- Half of the housing for a drone's two 104 V supplies; each half holds one. It hangs over the cargo and opens from below. 10 a year.
- Datum: the middle of the edge where the halves meet, under the roof. x across, y away from the joint; seen from below with y pointing up, x runs to the right.
- Units hang from the roof by two M4 screws each, 8 mm in from the ends of the unit's longer middle line. Centres (x, y) and sizes: main fuse (72, 75) 64 × 30; small fuses (26, 75) 20 × 50; contactor (−12, 75) 52 × 50; precharge (−58, 80) 24 × 50; sensor (−92, 75) 30 × 18; fuse block (0, 27) 200 × 38. Together 0.8 kg; terminals and screws reach 51 mm down, and a fuse that bridges the two supplies 55 mm.
- M4 hangers at (±113, 75).
- A flat lid, 240 × 230 mm for both halves, screws on at (±112, 107).
- Two 11.5 mm mains enter the end wall at x 94, 40.5 mm down, and x −92, 24 mm down. Seven thin leads of 3 to 6 mm enter there too: at x −58, −12 and 22, 24 mm down, and at x −92, −81 (two leads) and 30, 9 mm down. Six branch leads of 4 and 6 mm leave each side in a row about y 27, 24 mm down.
- The housing must insulate.

Live terminals close to the walls call for an insulating housing, and ten pieces a year with this many openings suit powder-printed PA12. Plain PA12 is only rated UL 94 HB, though: it can burn on after an arc, and this box holds 400 A fuses and contactors. So I choose a flame-retardant PA12 powder that is rated V-0 at the 2 mm wall: a test bar of it goes out within 10 seconds once the flame is taken away. Some of these powders reach V-0 only in thicker walls, so the order names the 2 mm along with the rating.

The second supply is the first turned by 180°, so I make one half that fits both ends. Two are bonded along the open edge, with a 0.1 mm glue line between them.

Each half is 240 × 115 × 60 mm with 2 mm walls. Inside height is 58 mm, which leaves 7 mm under the terminal screws and 3 mm under the bridging fuse. The roof has a 4.5 mm hole for every unit screw and both hangers, so the roof carries the weight across to the hangers.

Two outer corners are thickened and have 2.3 mm pilot holes, 10 mm deep, for the lid's tapping screws. Eight round ports in the end wall, 8 to 14 mm, face their terminals, so leads run straight in. A 48 × 10 mm slot in each side lets the branch leads out in a row.

The part in FreeCAD (millimetres):

```python
"""Power box."""

import FreeCAD as App
import Part
from FreeCAD import Vector

FILM = 0.1
CLEAR = {3: 3.4, 4: 4.5, 5: 5.5, 6: 6.6}
HANGER_X = 113
BOX_HANGERS = (-75, 75)
LANE = 7
BOX = (240, 230, 60)
BOX_WALL = 2  # the flame-retardant PA12 must be rated V-0 at this thickness
LID_SCREWS = (112, 107)
TERMINAL_H = 44
LEAD_H = 24


class Unit:
    def __init__(self, x, y, width, length, height):
        self.x, self.y = x, y
        self.width, self.length, self.height = width, length, height


BUS = {"fuse": Unit(72, 75, 64, 30, 30), "small fuses": Unit(26, 75, 20, 50, 30), "contactor": Unit(-12, 75, 52, 50, 38), "precharge": Unit(-58, 80, 24, 50, 30),
       "sensor": Unit(-92, 75, 30, 18, 38), "block": Unit(0, 27, 200, 38, 36)}  # one bus, from the middle of the power box
FUSE_POSTS = 22
LUG = (32, 3.5)
BOX_PORTS = {"plus": (BUS["fuse"].x + FUSE_POSTS, TERMINAL_H - LUG[1], 14), "minus": (BUS["sensor"].x, LEAD_H, 14), "coil": (BUS["contactor"].x, LEAD_H, 8),
             "precharge": (BUS["precharge"].x, LEAD_H, 8), "sensor": (BUS["sensor"].x, 9, 8), "packs": (BUS["sensor"].x + 11, 9, 9),
             "converter": (BUS["small fuses"].x + 4, 9, 8), "charge": (BUS["small fuses"].x - 4, LEAD_H, 8)}  # x, depth, diameter
X, Y = Vector(1, 0, 0), Vector(0, 1, 0)


def unit_screws(unit):
    """A bought unit's two tapped holes, from its middle."""
    x, y = (unit.width / 2 - 8, 0) if unit.width > unit.length else (0, unit.length / 2 - 8)
    return [(x, y), (-x, -y)]


def half_block(width, length, high, top, radius):
    """The -y half of a block below top, with its upright corners rounded."""
    block = Part.makeBox(width, length / 2 - FILM / 2, high, Vector(-width / 2, -length / 2, top - high))
    corners = [e for e in block.Edges
               if e.BoundBox.ZLength > high / 2 and abs(e.CenterOfMass.y + length / 2) < 0.001]
    return block.makeFillet(radius, corners)


def slot(y, z, length, height, width):
    """A slot along y, cut through the whole width."""
    r = height / 2
    s = length / 2 - r
    x = -width
    a, b = Vector(x, y - s, z - r), Vector(x, y + s, z - r)
    c, d = Vector(x, y + s, z + r), Vector(x, y - s, z + r)
    wire = Part.Wire([
        Part.LineSegment(a, b).toShape(),
        Part.Arc(b, Vector(x, y + s + r, z), c).toShape(),
        Part.LineSegment(c, d).toShape(),
        Part.Arc(d, Vector(x, y - s - r, z), a).toShape(),
    ])
    return Part.Face(wire).extrude(X * (2 * width))


def make_power_box():
    """One supply's half; turned round, it is the other's too.

    The origin lies on top of the roof, 2 mm above the brief's datum, and the half extends toward -y: the brief's y is -y here.
    """
    width, length, high = BOX
    lead_z = -BOX_WALL - LEAD_H
    lid_screws = [(side * LID_SCREWS[0], -LID_SCREWS[1]) for side in (1, -1)]

    box = half_block(width, length, high, 0, 8)
    cavity = half_block(width - 2 * BOX_WALL, length - 2 * BOX_WALL, high, -BOX_WALL, 6)
    posts = [Part.makeCylinder(7, high + 2, Vector(x, y, -BOX_WALL - high - 1)) for x, y in lid_screws]
    box = box.cut(cavity.cut(posts))

    roof_holes = [(side * HANGER_X, BOX_HANGERS[0]) for side in (1, -1)]
    # the units hang from the roof
    roof_holes += [(unit.x + x, -unit.y - y) for unit in BUS.values() for x, y in unit_screws(unit)]
    cuts = [Part.makeCylinder(CLEAR[4] / 2, BOX_WALL, Vector(x, y, -BOX_WALL)) for x, y in roof_holes]
    cuts += [Part.makeCylinder(1.15, 10, Vector(x, y, -high)) for x, y in lid_screws]
    for x, drop, d in BOX_PORTS.values():
        cuts.append(Part.makeCylinder(d / 2, 3 * BOX_WALL, Vector(x, -length / 2 - 1.5 * BOX_WALL, -BOX_WALL - drop), Y))
    cuts.append(slot(-BUS["block"].y, lead_z, 6 * LANE + 6, 10, width))
    return box.cut(cuts).removeSplitter()


result = make_power_box()
Part.show(result)
```
